We need the upper front shell of a toy robot's torso, 100,000 a year, for indoor play and handling by children; x runs right from the midplane, y backward and z up from the floor. It meets the back shell at y = 53, where the body's half width is 29.4 mm at z = 80 and 27 at z = 93, and where a lip 0.6 mm thick stands 0.7 mm forward, 0.9 mm inside the outer surface; two 2 mm tapping screws arrive from behind at x = ±18, z = 96, through bosses that end at y = 47, and reach y = 40.4. The lower front shell ends at z = 72.9 at the seam, falling 1.2° forward, but sends up a tab, 16.4 mm wide at z = 72 and 10 at z = 86, a 41.6 x 30.6 mm collar with 11 mm corners, centred at y = 53, comes through a roof that falls 10° forward from z = 104, and a lifted basket reaches back to y = 35.3 below z = 78.5.

The shell carries only handling loads, so a 1.5 mm wall of moulded ABS is enough. Everything opens along y, the way the mould parts: the lower edge, the collar's notch and the inside all come from the two halves, without slides.

The front bulges to about y = 36 beside the basket, which leaves it free to rise. Two 4.4 mm bosses run back from the front wall to y = 47 and meet the back shell's bosses. Their 1.65 mm pilots are 8.8 mm deep, so the screws, which enter them by 6.6 mm, form 5 mm of full thread behind their 1.6 mm points and don't bottom. No screw shows in front.

At the seam the wall is rebated 0.8 mm deep, which leaves a 0.8 mm outer skin over the back shell's lip and keeps the edges in line. The lower edge starts there at z = 73.1, 0.2 mm above the lower shell, and rises forward as draft; the notch is 0.15 mm larger than the tab all round.

The part in FreeCAD (millimetres):

```python
"""Chest."""

import math
import FreeCAD as App
import Part
from FreeCAD import Vector

WALL, DRAFT, FINE_DRAFT, PLAY = 1.5, 1.2, 0.6, 0.1
LIP, LIP_H = 0.8, 0.7  # lap joint of the shells
PILOT_D = 1.65
BOSS_D = 4.4
HIP_Y = 53
SEAM_Y, TORSO_TOP, TORSO_BOTTOM, CHEST_Z, ROOF_SLOPE, BACK_SLOPE, TORSO_EDGE = HIP_Y, 104, 4.5, 73, 10, 5, 3
TORSO_ROWS = [  # z, half width, front
    (2, 28.1, 37.4), (15, 28.1, 37.2), (28, 28.1, 37), (41, 28.2, 36.8), (54, 29, 36.7),
    (67, 29.9, 36.7), (80, 29.4, 36.2), (93, 27, 34.8), (106, 23.2, 34.2)]
CHEST_FULLNESS = 1.8
COLLAR_W = 41.6
COLLAR_D = 30.6
COLLAR_R = 11
TAB = [(-8.2, 72), (8.2, 72), (5, 86, 2), (-5, 86, 2)]
CHEST_SCREWS, CHEST_SCREW_Y = [(-18, 96), (18, 96)], 47


def tan(degrees):
    return math.tan(math.radians(degrees))


def across(axis, at, u, v):
    """A point of the plane across an axis: (y, z) across x, (x, z) across y, (x, y) across z."""
    return {"x": Vector(at, u, v), "y": Vector(u, at, v), "z": Vector(u, v, at)}[axis]


def along(axis, length):
    return Vector(*[length * (axis == a) for a in "xyz"])


def outline(axis, at, corners):
    """A face through corners (u, v), or (u, v, radius) where they are rounded."""
    points, turns = [across(axis, at, c[0], c[1]) for c in corners], []
    for k, (corner, p) in enumerate(zip(corners, points)):
        r = corner[2] if len(corner) > 2 else 0
        if not r:
            turns.append((p,))
            continue
        back, on = (points[k - 1] - p).normalize(), (points[(k + 1) % len(points)] - p).normalize()
        half = back.getAngle(on) / 2
        turns.append((p + back * (r / math.tan(half)),
                      p + (back + on).normalize() * (r / math.sin(half) - r),
                      p + on * (r / math.tan(half))))
    edges = []
    for here, after in zip(turns, turns[1:] + turns[:1]):
        if len(here) > 1:
            edges.append(Part.Arc(*here).toShape())
        edges.append(Part.LineSegment(here[-1], after[0]).toShape())
    return Part.Face(Part.Wire(edges))


def rect(u0, u1, v0, v1, r=0):
    return [(u0, v0, r), (u1, v0, r), (u1, v1, r), (u0, v1, r)]


def prism(axis, corners, start, end):
    """The outline drawn along the axis from start to end."""
    return outline(axis, start, corners).extrude(along(axis, end - start))


def post(axis, at, d, start, end, draft):
    """A round post or hole, d across at its start and narrowing by the draft."""
    length = abs(end - start)
    return Part.makeCone(d / 2, d / 2 - length * tan(draft), length, across(axis, start, *at), along(axis, end - start))


def boss(axis, at, d, tip, root):
    """A boss that is d across at its tip and widens toward its root."""
    return post(axis, at, d + 2 * abs(tip - root) * tan(FINE_DRAFT), root, tip, FINE_DRAFT)


def pilot(axis, at, mouth, end):
    """The cored hole in which a screw forms its thread."""
    return post(axis, at, PILOT_D, mouth, end, FINE_DRAFT)


def under_roof(inset=0):
    """All that lies between the torso's drafted bottom and its roof, which slopes down from the seam."""
    top, bottom = TORSO_TOP - inset, TORSO_BOTTOM + inset
    return prism("x", [(SEAM_Y, top), (SEAM_Y - 40, top - 40 * tan(ROOF_SLOPE)), (SEAM_Y - 40, bottom), (SEAM_Y, bottom),
                       (SEAM_Y + 60, bottom + 60 * tan(DRAFT)), (SEAM_Y + 60, top - 60 * tan(BACK_SLOPE))], -50, 50)


def conic(start, corner, end, fullness):
    curve = Part.BezierCurve()
    curve.setPoles([start, corner, end])
    curve.setWeight(2, fullness)
    return curve.toShape()


def torso_skin(inset=0):
    """The front half of the torso: conic sections, lofted upward."""
    sections = []
    for k, row in enumerate(TORSO_ROWS):
        below, above = TORSO_ROWS[max(k - 1, 0)], TORSO_ROWS[min(k + 1, len(TORSO_ROWS) - 1)]
        wall = [inset * math.hypot(1, (above[i] - below[i]) / (above[0] - below[0])) for i in (1, 2)]
        z, half, y = row[0], row[1] - wall[0], row[2] + wall[1]
        corner = half - abs(y - SEAM_Y) * tan(DRAFT)
        right, middle, left = Vector(half, SEAM_Y, z), Vector(0, y, z), Vector(-half, SEAM_Y, z)
        sections.append(Part.Wire([conic(right, Vector(corner, y, z), middle, CHEST_FULLNESS),
                                   conic(middle, Vector(-corner, y, z), left, CHEST_FULLNESS),
                                   Part.LineSegment(left, right).toShape()]))
    skin = Part.makeLoft(sections, True, False, False, 8)
    skin = skin.common(under_roof(inset)).removeSplitter()
    ends = sorted(skin.Faces, key=lambda f: f.CenterOfMass.z)
    edges = [e for f in (ends[0], ends[-1]) for e in f.Edges if abs(e.CenterOfMass.y - SEAM_Y) > 1]
    return skin.makeFillet(TORSO_EDGE - inset, edges)


def seam_plug(inset, depth):
    """The section of the half at the seam, drawn on by depth: it gives the lap joint."""
    return max(torso_skin(inset).Faces, key=lambda f: f.CenterOfMass.y).extrude(Vector(0, depth, 0))


def collar_prism(grow):
    return prism("z", rect(-COLLAR_W / 2 - grow, COLLAR_W / 2 + grow, SEAM_Y - COLLAR_D / 2 - grow, SEAM_Y + COLLAR_D / 2 + grow, COLLAR_R + grow), TORSO_TOP - 6.5, TORSO_TOP + 5)


def collar_notch():
    return collar_prism(PLAY).cut(under_roof(WALL + 0.6))


def waist_cut():
    """All that lies below the gap under the chest, which opens toward the front as draft."""
    near = CHEST_Z + PLAY
    return prism("x", [(SEAM_Y + 5, near), (SEAM_Y, near), (SEAM_Y - 25, near + 25 * tan(DRAFT)), (SEAM_Y - 25, near - 80), (SEAM_Y + 5, near - 80)], -40, 40)


def tab_prism(grow):
    return outline("y", 30, TAB).makeOffset2D(grow, 2).extrude(along("y", 12))


chest = torso_skin()
chest = chest.cut(torso_skin(WALL).cut([boss("y", at, BOSS_D, CHEST_SCREW_Y, 30) for at in CHEST_SCREWS]))
chest = chest.cut(seam_plug(LIP, -LIP_H - PLAY))
chest = chest.cut([waist_cut(), tab_prism(0.15), collar_notch()])
chest = chest.cut([pilot("y", at, CHEST_SCREW_Y, CHEST_SCREW_Y - 8.8) for at in CHEST_SCREWS])

result = chest.removeSplitter()
Part.show(result)
```
